The user's forearm lies in this part of a wheelchair arm support, for hours a day. Lengths are along the forearm, from the axis on which the rest turns; plus is toward the hand.
- Forearm: up to 80 mm across. It is laid in from above, and should be held at its sides.
- Padding: 4 mm of foam, glued inside.
- Saddle beneath: a trough of 51 mm radius, from -27.5 to 26.7. It rises 5 degrees toward the hand, and all lengths follow it, from the point where the turning axis crosses the trough's centre line. It has two M3 threaded inserts, at -15 and 21, on a line 9 degrees round from the part's middle, on the outboard side.
- Load: 45 N down and 50 N sideways, centred about 38 mm ahead of the axis.
- Skin contact, sweat, and wiping with cleaner.
- A dealer must be able to exchange it with a hex key, once the padding is peeled out.
- 100 a year.

A forearm wants a trough, and a rolled sheet is one that needs no mould. I cut the blank by laser from 5052-H32, which rolls without cracking and resists sweat, and paint it.

The sheet is 1.52 mm thick and rolled to 51 mm outside, so it lies fully in the saddle. It is 174 mm wide when flat, which wraps about 198 degrees. The sides thus come a little past the widest point and hold the forearm, while the padded opening is still 90 mm, enough for 80 mm to go in from above. The high sides also stiffen the part where it stands out beyond the saddle.

It runs from -27 to 103, 130 mm in all, so that its middle lies under the load. The corners are rounded to 12 mm at the rear and 50 mm at the front. Two 3.4 mm holes are drilled after rolling, since holes in the blank would let it kink there.

The foam doesn't cover the rim, and left square from the laser it could cut or chafe the forearm. Both its edges are therefore rounded to 0.5 mm all round, on a brush machine while the blank is still flat, and so before the part is painted. The program draws the rim square, as the laser leaves it, so the rounding goes on the drawing as a note.

CAD program (FreeCAD, mm):

```python
"""Cup."""

import math
import FreeCAD as App
import Part
from FreeCAD import Vector

CUP_R = 51
CUP_T = 1.52
CUP_ROLL = 9
CUP_ENDS, CUP_GIRTH, CUP_CORNERS = (-27, 103), 174, (12, 50)
SADDLE_SCREWS = (-15, 21)


def sin(degrees):
    return math.sin(math.radians(degrees))


def cos(degrees):
    return math.cos(math.radians(degrees))


def polar(r, degrees, about=(0, 0)):
    return about[0] + r * cos(degrees), about[1] + r * sin(degrees)


NEAR, FAR = -1, 1  # outboard and inboard side

CLEAR = {2: 2.4, 3: 3.4, 4: 4.5, 5: 5.5, 6: 6.6}


def rolled(r0, r1, inset):
    """The cup's outline rolled between two radii about x."""
    (x0, x1), mean, half = (CUP_ENDS[0] + inset, CUP_ENDS[1] - inset), CUP_R - CUP_T / 2, CUP_GIRTH / 2 - inset
    on_roll = lambda x, s, r: Vector(x, r * math.sin(s / mean), -r * math.cos(s / mean))
    angle = math.degrees(half / mean)
    corners = [(x0, -r0), (x1, -r0), (x1, -r1), (x0, -r1), (x0, -r0)]
    panel = Part.Face(Part.makePolygon([Vector(x, 0, z) for x, z in corners]))
    panel.rotate(Vector(0, 0, 0), Vector(1, 0, 0), -angle)
    shell = panel.revolve(Vector(0, 0, 0), Vector(1, 0, 0), 2 * angle)
    for end, way, r in ((x0, -1, CUP_CORNERS[0]), (x1, 1, CUP_CORNERS[1])):
        for side in (NEAR, FAR):
            arc = [polar(r + 0.05, a, (0, half - r)) for a in range(0, 91, 6)]
            flat = [(end + way * (x - r), side * s) for x, s in arc]
            curves = []
            for radius in (r0 - 1, r1 + 1):
                curve = Part.BSplineCurve()
                curve.interpolate([on_roll(x, s, radius) for x, s in flat])
                curves.append(curve.toShape())
            edge = Part.makeRuledSurface(*curves)
            pieces, _ = shell.generalFuse([edge])
            shell = max(pieces.Solids, key=lambda piece: piece.Volume)
    return shell


def cup_screws():
    """Places on the cup's outside, with z pointing into it."""
    roll = App.Placement(Vector(0, 0, 0), App.Rotation(Vector(1, 0, 0), -CUP_ROLL))
    return [roll * App.Placement(Vector(x, 0, -CUP_R), App.Rotation()) for x in SADDLE_SCREWS]


cup = rolled(CUP_R - CUP_T, CUP_R, 0)  # rim drawn square; note for the drawing: both its edges rounded to 0.5 all round, before rolling
for place in cup_screws():
    hole = Part.makeCylinder(CLEAR[3] / 2, 8, Vector(0, 0, -4))
    cup = cup.cut(hole.transformed(place.toMatrix()))

result = cup
Part.show(result)
```
